Close the gear case of a small two-wheeled robot from above, 60,000 times a year. Zero is the middle of the common axle line, x across, y rearward, in mm; the lower half of the case ends at z 0 and is fixed at ±(21.4, -20.8) and ±(21.4, 12.5), with 1.8 locating holes at ±(21.4, 16.6). Each axle turns in two bushes of 6 diameter, 4 long with their 9 by 1.5 flanges, which face each other with their shoulders at x 13.6 and 22.5 each side. Motors 12 wide and 10 high lie at y -11.2 and 11.2, with leads leaving at x -11.5 and 11.5. Their 3 mm shafts reach out to x 25 and -25. Gears of 11.2 diameter on these shafts and of 14 on the axles run between x 16.7 and 21.2 each side. Wheels of 30.5 turn at x ±28; the wall of the robot's shell closes their outer sides at x ±30.9. A 7.6 sensor barrel passes through the middle, seated at z 8.5 and screwed at (±7, 0); a circuit board is screwed down on (±18, -3) at z 13.2. All screws are 2 mm and form their own thread. A leaning child pushes one wheel up with 100 N. In a fall the cell holder lands on the front top edge at x ±15.7.

The cover holds down everything that is laid into the lower half, and helps to keep hair and fingers out. It is injection-moulded ABS, parted in the plane of the axles, so all half-round seats open in the line of draw.

With 100 N under a wheel, the outer bush pushes up with 100 × 15.65/11.4 = 137 N. Its seat is about 2.4 mm long, so the pressure is 137/(6 × 2.4) = 9.5 MPa.

The roof is 8.5 mm high. Ribs reach down from it to the motors' flats and hold them down. The front wall stands right under the edge that the cell holder strikes. Hoods with 15.8 mm of radius clear the wheels by about 0.5 mm. Two screw ears stand out from the end walls, so each gets a pair of 1 mm gussets. Two pins find the holes of the lower half. Bosses for sensor and circuit board are moulded on, and two openings let the motor leads out.

The part in build123d (millimetres):

```python
"""Drive cover."""

import functools
import math
from build123d import *

WIDTH = 81
DRAFT = 0.6
LEAD_IN = 0.4
BOSS_D = 4.4
PILOT_D = 1.6
CLEAR_D = 2.3
RIB_T = 1.2
BOARD_T = 1.2
PIN_D = 1.6
AXLE_Y = -2
WHEEL_D = 30
AXLE_Z = WHEEL_D / 2
WELL_R, WELL_X = 15.8, (25, 30.9)  # room round each wheel
MODULE = 0.7
PINION_TEETH = 14
GEAR_TEETH = 18
CENTRES = MODULE * (PINION_TEETH + GEAR_TEETH) / 2
PINION_X = 16.7
AXLE_X = 10.8
BUSH_D = 6
BUSH_L = 4
BUSH_FLANGE = 9
BUSH_T = 1.5
BUSH_X = (13.6, 22.5)
MOTOR_X = 15
MOTOR_W = 12
MOTOR_H = 10
GEARBOX_L = 9
CAN_L = 15
SHAFT_D = 3
ENCODER_X = MOTOR_X - GEARBOX_L - CAN_L - 2.5
CASE_Y, CASE_X, CASE_STEP, CASE_T, COVER_H, EAR_T, COVER_EAR_T = 18.5, 18.8, 8.5, 1.2, 8.5, 2.2, 2
DRIVE_SCREWS = [(21.4, -20.8), (-21.4, 20.8), (-21.4, -12.5), (21.4, 12.5)]
GUSSET_X, GUSSET_T = 2.6, 1  # either side of a screw's head
DRIVE_PINS = [(-21.4, -16.6), (21.4, 16.6)]
READER_D = 7.6
READER_SCREWS = [(-7, 0), (7, 0)]
MAIN_Z = 29.4
MAIN_SCREWS = [(-18, -5), (18, -5), (-18, 37), (18, 37)]
SIDES = (1, -1)  # the robot's left and right


def lean(height, draft=DRAFT):
    return abs(height) * math.tan(math.radians(draft))


def post(x, y, d, root, tip, draft=DRAFT):
    """A round boss or core pin of diameter d at its tip, thicker toward its root."""
    return Solid.make_cone(d / 2 + lean(tip - root, draft), d / 2, abs(tip - root),
                           Plane((x, y, root), x_dir=(0.8, 0.6, 0), z_dir=(0, 0, tip - root)))


def pin(x, y, d, root, tip):
    """A locating pin or boss with a lead-in at its tip."""
    with BuildPart() as stud:
        add(post(x, y, d, root, tip))
        chamfer(stud.edges().sort_by(Axis.Z)[-1 if tip > root else 0], LEAD_IN)
    return stud.part


def lead_in(x, y, z, length, turn=0):
    """What a chamfer takes from a level edge through that point, which runs along y or is turned from there."""
    side = LEAD_IN * math.sqrt(2)
    return Pos(x, y, z) * Rot(0, 0, turn) * Rot(0, 45, 0) * block(-side / 2, side / 2, -length / 2, length / 2, -side / 2, side / 2)


def drafted(corners, root, tip):
    """A prism with these corners at its root, thinner toward its tip."""
    clockwise = sum(x0 * y1 - x1 * y0 for (x0, y0), (x1, y1) in zip(corners, [*corners[1:], corners[0]])) < 0
    face = Face(Wire.make_polygon([(x, y, root) for x, y in (corners[::-1] if clockwise else corners)]))
    return Solid.extrude_taper(face if tip > root else -face, (0, 0, tip - root), DRAFT)


def rib(x0, x1, y0, y1, root, tip):
    """A rib or pocket that spans x0 to x1 and y0 to y1 at its tip, thicker toward its root."""
    more = lean(tip - root)
    (x0, x1), (y0, y1) = sorted((x0, x1)), sorted((y0, y1))
    return drafted([(x0 - more, y0 - more), (x1 + more, y0 - more), (x1 + more, y1 + more), (x0 - more, y1 + more)], root, tip)


def block(x0, x1, y0, y1, z0, z1):
    return Solid.make_box(abs(x1 - x0), abs(y1 - y0), abs(z1 - z0), Plane((min(x0, x1), min(y0, y1), min(z0, z1))))


def roller(d, x0, x1, y=0, z=0):
    """A cylinder along x."""
    return Solid.make_cylinder(d / 2, abs(x1 - x0), Plane((min(x0, x1), y, z), x_dir=(0, 0.6, 0.8), z_dir=(1, 0, 0)))


HALF_TURNS = (Rot(0, 0, 0), Rot(0, 0, 180))  # the right side is the left one turned about the upright axis


def case_outline(inset):
    """The gear case from above; one motor lies ahead of the axles and one behind."""
    half = [(WELL_X[0] - inset * 2, inset - CASE_Y), (WELL_X[0] - inset * 2, CASE_STEP - inset), (CASE_X - inset, CASE_STEP - inset),
            (CASE_X - inset, CASE_Y - inset)]
    return half + [(-x, -y) for x, y in half]


def wall_seats():
    """The bores for the bushes and the ways for the motor shafts, out through the gear case's side walls."""
    seats = roller(BUSH_D, AXLE_X - 0.5, WELL_X[0] + 1), roller(SHAFT_D + 0.8, PINION_X, WELL_X[0] + 1, -CENTRES)
    return [turn * seat for turn in HALF_TURNS for seat in seats]


def case_half(way, high):
    """One half of the gear case, above (1) or below (-1) the axles, with its seats for two motors and four bushes."""
    floor, near, far = way * (high - CASE_T), MOTOR_W / 2 - CENTRES + 0.1, -CASE_Y + 0.5
    bush_l = BUSH_L - BUSH_T
    with BuildPart() as half:
        add(drafted(case_outline(0), 0, way * high))
        add(drafted(case_outline(CASE_T - 0.05), 0, floor), mode=Mode.SUBTRACT)
        for turn in HALF_TURNS:
            add(turn * rib(BUSH_X[0] - bush_l + 0.1, BUSH_X[0] - 0.05, near, BUSH_FLANGE / 2, floor, 0))  # inner bearing wall
            add(turn * rib(BUSH_X[1] + 0.05, BUSH_X[1] + 1, -BUSH_FLANGE / 2, BUSH_FLANGE / 2, floor, 0))  # outer thrust pad
            add(turn * rib(MOTOR_X + 0.1, MOTOR_X + 0.1 + RIB_T, far, near - 0.1, floor, 0))  # the gearbox seats against this
            for x in (MOTOR_X - GEARBOX_L - 0.1, MOTOR_X - GEARBOX_L - CAN_L + 3):  # saddles that fit round the motor's can
                add(turn * rib(x - RIB_T, x, far, near + 1.1, floor, 0))
            if high - CASE_T > MOTOR_H / 2 + 0.1:  # a rib bears on the motor's flat
                add(turn * rib(MOTOR_X - GEARBOX_L - CAN_L + 2.5, MOTOR_X + 0.5, -CENTRES - RIB_T / 2, -CENTRES + RIB_T / 2, floor,
                               way * MOTOR_H / 2))
            add(turn * (roller(MOTOR_W + 0.1, ENCODER_X, MOTOR_X - GEARBOX_L, -CENTRES) & block(-20, 20, -20, 0, -MOTOR_H / 2, MOTOR_H / 2)),
                mode=Mode.SUBTRACT)
            add(turn * roller(4.4, MOTOR_X, PINION_X, -CENTRES), mode=Mode.SUBTRACT)
            # Lead-ins for the bushes' flanges and the gearbox; bushes and can find their half-round seats by their own curve.
            add([turn * lead_in(x, 0, 0, BUSH_FLANGE + 1) for x in (BUSH_X[0] - 0.05, BUSH_X[1] + 0.05)], mode=Mode.SUBTRACT)
            add([turn * lead_in(x, -CENTRES + 0.25, 0, MOTOR_W + 0.5) for x in (MOTOR_X + 0.1, MOTOR_X - GEARBOX_L - 0.1)], mode=Mode.SUBTRACT)
        add(wall_seats(), mode=Mode.SUBTRACT)
    return half.part


def case_ears(thick):
    """Four screw ears in the parting plane of the gear case."""
    with BuildPart() as ears:
        with BuildSketch():
            for s in SIDES:
                with Locations((s * DRIVE_SCREWS[0][0], s * (DRIVE_SCREWS[0][1] + 0.1))):
                    RectangleRounded(6.4, 6.4, 1.5)
                with Locations((s * (WELL_X[0] + CASE_X - 0.8) / 2, s * (CASE_Y + CASE_STEP - 0.5) / 2)):
                    Rectangle(WELL_X[0] - CASE_X + 0.2, CASE_Y - CASE_STEP + 0.5)
            with Locations(*DRIVE_SCREWS):
                Circle(CLEAR_D / 2, mode=Mode.SUBTRACT)
        extrude(amount=thick)
    return ears.part


def cover_pilots():
    """Pilot holes for the screws of the reader and of the main board's front end."""
    return ([post(x, y, PILOT_D - 0.1, COVER_H, COVER_H - 6) for x, y in READER_SCREWS]
            + [post(x, y - AXLE_Y, PILOT_D - 0.1, MAIN_Z - BOARD_T - AXLE_Z, COVER_H - CASE_T - 0.1) for x, y in MAIN_SCREWS[:2]])


def hood_rooms():
    """The room for each wheel under the cover; the shell's wall closes its outer side."""
    room = roller(2 * WELL_R, 0, WIDTH / 2) & rib(WELL_X[0] + 0.1, WIDTH, -20, 20, -1, WELL_R + CASE_T)
    return [turn * room for turn in HALF_TURNS]


def ear_gussets():
    """They brace the two screw ears that stand out from the cover's end walls."""
    (x, y), wall = DRIVE_SCREWS[0], CASE_T / 2 - CASE_Y
    with BuildPart() as wedge:
        with BuildSketch(Plane.YZ):
            Polygon((wall, COVER_EAR_T), (y - 1, COVER_EAR_T), (wall, COVER_H), align=None)
        extrude(amount=WELL_X[0])
    gussets = [wedge.part & rib(u - GUSSET_T / 2, u + GUSSET_T / 2, y - 2, 0, COVER_EAR_T, COVER_H) for u in (x - GUSSET_X, x + GUSSET_X)]
    return [turn * gusset for turn in HALF_TURNS for gusset in gussets]


@functools.cache
def make_drive_cover():
    board = MAIN_Z - BOARD_T - AXLE_Z
    hood = WELL_R + CASE_T
    with BuildPart() as hoods:
        for turn in HALF_TURNS:
            add(turn * (roller(2 * hood, 0, WIDTH / 2) & rib(WELL_X[0] - CASE_T + 0.2, WELL_X[1] - 0.3, -20, 20, 0, hood + 1)))
        add(drafted(case_outline(0.5), -1, COVER_H - 0.5), mode=Mode.SUBTRACT)
    with BuildPart() as cover:
        add([case_half(1, COVER_H), case_ears(COVER_EAR_T), hoods.part, *ear_gussets()])
        add(hood_rooms(), mode=Mode.SUBTRACT)
        for turn in HALF_TURNS:  # ways out for the motors' leads
            add(turn * block(ENCODER_X - 2.3, ENCODER_X + 2.3, -CENTRES - 4.8, -CENTRES + 4.8, MOTOR_H / 2, COVER_H), mode=Mode.SUBTRACT)
        add([pin(x, y, PIN_D - 0.05, 0, -EAR_T) for x, y in DRIVE_PINS])
        add([post(x, y, BOSS_D - 0.2, COVER_H - 0.5, COVER_H - 5.8) for x, y in READER_SCREWS])
        add([post(x, y - AXLE_Y, BOSS_D - 0.2, COVER_H, board) for x, y in MAIN_SCREWS[:2]])
        add([*wall_seats(), *cover_pilots()], mode=Mode.SUBTRACT)
        with Locations((0, 0, COVER_H)):
            Cylinder(READER_D / 2 + 0.1, 2 * CASE_T + 0.2, mode=Mode.SUBTRACT)
    return cover.part


result = make_drive_cover()
```
